We need the front and right walls of a cabinet 500 mm square outside, 1,500 a year. Heights are from the floor, other positions from the cabinet's centre.

- Base: 498 square, its corners notched 25, its skirt 58 to 103 high. Deck plate: underside at 811.8, its skirt outside the walls down to 792, bent with a 1.2 inside radius.
- Left wall: inside face 249 left. Back panel: 4.2 tapping screws 238 right, at 85, 425 and 765.
- Front: a control housing of 117.4 × 583.4 passes through, centred 165 right, 474 high. A rating plate has four 2 mm rivets, 88 × 49 apart, centred 68 left, 701 high.
- Right: a G1/2 tap 148 forward and an M20 gland 148 back, both 163 high. Two M6 handle screws, 220 forward and back, 718 high, have their own backing plates, 44 wide and 120 high. The handle stands 56 out and takes 200 N, inward or down.

Warm air leaves near the top, and drips stay out. The vessel's weight goes elsewhere. Hands and disinfectant touch the walls.

The walls carry no vessel, so 1 mm 304 sheet is enough, and it stands disinfectant. When the handle is pushed down, 100 N an end, 56 mm out, presses each half of a backing plate with 5600 / 80 = 70 N. This grows from nothing at the screw to 2 × 70 / 60 = 2.33 N per mm at the plate's ends. Across the 8 mm of sheet between plate and corner that makes 2.33 × 8 / (1² / 6) = 112 MPa. Pushed inward, the handle loads the sheet most: 100 N at each plate's middle, 30 mm from the corner, makes about 100 × 30 / (120 × 1² / 6) = 150 MPa, and 304 yields at about 205. A turret punch makes holes and louvres in the flat, and a brake folds three bends.

Front and right side in one sheet save a corner seam. A third wall would make a U 500 mm deep, which fouls the brake.

Each free end has a 22 mm lip. One tucks inside the left wall. The other takes the back's screws in 3.3 mm pilot holes.

The window is 117.8 × 583.8, which leaves 0.2 mm round the housing and 26 mm of sheet to the corner. On the right, eighteen louvres of 65 × 8 mm, raised 4, stand in two columns between the handle's screws. They open downward, so drips run past.

The sheet ends 1.2 mm under the deck plate, clear of the deck's bend radius. Its lower edges are broken 0.3 mm for hands.

The part in CadQuery (millimetres):

```python
"""Cabinet front. Front and right side in one, with a lap at each end.

The origin is at the cabinet's centre, level with the sheet's lower edge, 55 above the floor; the front faces -y.
"""

import cadquery as cq

CAB, CAB_T, CAB_Z, LAP = 500, 1, 55, 22
DECK_T = 1.2
DECK_Z = 813
EDGE_BREAK = 0.3  # on the sheets' cut edges that a hand meets
HALF = CAB / 2
CAB_H = DECK_Z - 2 * DECK_T - CAB_Z
LOUVRE_L, LOUVRE_W, LOUVRE_H, LOUVRE_PITCH, LOUVRE_COUNT, LOUVRE_Y, LOUVRE_Z = 65, 8, 4, 12.5, 9, 150, 698
HANDLE_Y = 220
HANDLE_Z = 718
SERVICE_Y, SERVICE_Z, TAP_HOLE, GLAND_HOLE = 148, 163, 22, 20.2  # tap in front, gland behind
PLATE_W = 97
PLATE_H = 58
PLATE_X = -68
PLATE_Z = 701
RIVET_HOLE = 2.1
PLATE_RIVETS = [(x * (PLATE_W / 2 - 4.5), y * (PLATE_H / 2 - 4.5)) for x in (-1, 1) for y in (-1, 1)]
BACK_X = HALF - 12
BACK_SCREWS = (30, 370, 710)
PILOT_42 = 3.3
CLEAR_M6 = 6.6
BOX_W = 120
BOX_H = 586
BOX_X = 165
BOX_Z = 474
CHASSIS_W = BOX_W - 2 * CAB_T - 0.6
CHASSIS_H = BOX_H - 2 * CAB_T - 0.6
WINDOW_W, WINDOW_H = CHASSIS_W + 0.4, CHASSIS_H + 0.4


def folded(t, length):
    """Sheet with a lap at each end, with an inside radius of one thickness at each bend."""
    left, inner, r = t - HALF, HALF - t, 2 * t
    return (
        cq.Workplane("XY")
        .moveTo(left, LAP - HALF)
        .lineTo(left, r - HALF)
        .tangentArcPoint((r, -r))
        .lineTo(HALF - r, -HALF)
        .tangentArcPoint((r, r))
        .lineTo(HALF, HALF - r)
        .tangentArcPoint((-r, r))
        .lineTo(HALF - LAP, HALF)
        .lineTo(HALF - LAP, inner)
        .lineTo(inner - t, inner)
        .tangentArcPoint((t, -t))
        .lineTo(inner, t - inner)
        .tangentArcPoint((-t, -t))
        .lineTo(left + 2 * t, -inner)
        .tangentArcPoint((-t, t))
        .lineTo(left + t, LAP - HALF)
        .close()
        .extrude(length)
    )


def louvre(outside):
    """A hood on z = 0 that opens toward -y; on the outside its lip is broken."""
    ends = (
        cq.Workplane("XZ")
        .polyline([
            (-LOUVRE_L / 2, 0),
            (LOUVRE_L / 2, 0),
            (LOUVRE_L / 2 - LOUVRE_H, LOUVRE_H),
            (LOUVRE_H - LOUVRE_L / 2, LOUVRE_H),
        ])
        .close()
        .extrude(LOUVRE_W, both=True)
    )
    hood = (
        cq.Workplane("YZ")
        .polyline([(-LOUVRE_W / 2, 0), (LOUVRE_W / 2, 0), (-LOUVRE_W / 2, LOUVRE_H)])
        .close()
        .extrude(LOUVRE_L / 2, both=True)
        .intersect(ends)
    )
    if outside:
        hood = hood.faces("<Y").edges("not <Z").chamfer(EDGE_BREAK)
    return hood


def louvres(face, depth, outside):
    """Two columns of louvres, sunk by depth into the face."""
    hood = louvre(outside).val()
    return (
        cq.Workplane(face)
        .workplane(offset=-depth)
        .center(0, LOUVRE_Z - CAB_Z)
        .rarray(2 * LOUVRE_Y, LOUVRE_PITCH, 2, LOUVRE_COUNT)
        .eachpoint(lambda loc: hood.moved(loc), useLocalCoordinates=True)
    )


def louvred(sheet, face):
    """The sheet with two columns of louvres on its outer face."""
    return sheet.union(louvres(face, 0, True)).cut(louvres(face, CAB_T, False))


FRONT_FACE = cq.Plane(origin=(0, -HALF, 0), xDir=(1, 0, 0), normal=(0, -1, 0))
RIGHT_FACE = cq.Plane(origin=(HALF, 0, 0), xDir=(0, 1, 0), normal=(1, 0, 0))
BACK_FACE = cq.Plane(origin=(0, HALF, 0), xDir=(-1, 0, 0), normal=(0, 1, 0))
FRONT_HOLES = [(PLATE_X + x, PLATE_Z - CAB_Z + y, RIVET_HOLE) for x, y in PLATE_RIVETS]
RIGHT_HOLES = [(-SERVICE_Y, SERVICE_Z - CAB_Z, TAP_HOLE), (SERVICE_Y, SERVICE_Z - CAB_Z, GLAND_HOLE), *[(y, HANDLE_Z - CAB_Z, CLEAR_M6) for y in (-HANDLE_Y, HANDLE_Y)]]


def pierced(sheet, holes, face, depth=12):
    """The sheet with round holes (x, y, d) in one face."""
    for x, y, d in holes:
        sheet = sheet.cut(cq.Workplane(face).moveTo(x, y).circle(d / 2).extrude(depth / 2, both=True))
    return sheet


def deburred(sheet):
    """The folded sheet with its lower edges broken, inside and outside."""
    return sheet.faces("<Z").edges().chamfer(EDGE_BREAK)


sheet = louvred(deburred(folded(CAB_T, CAB_H)), RIGHT_FACE)
sheet = pierced(pierced(sheet, FRONT_HOLES, FRONT_FACE), RIGHT_HOLES, RIGHT_FACE)
sheet = pierced(sheet, [(-BACK_X, z, PILOT_42) for z in BACK_SCREWS], BACK_FACE)
window = cq.Workplane(FRONT_FACE).center(BOX_X, BOX_Z - CAB_Z).box(WINDOW_W, WINDOW_H, 4 * CAB_T)

result = sheet.cut(window)
```
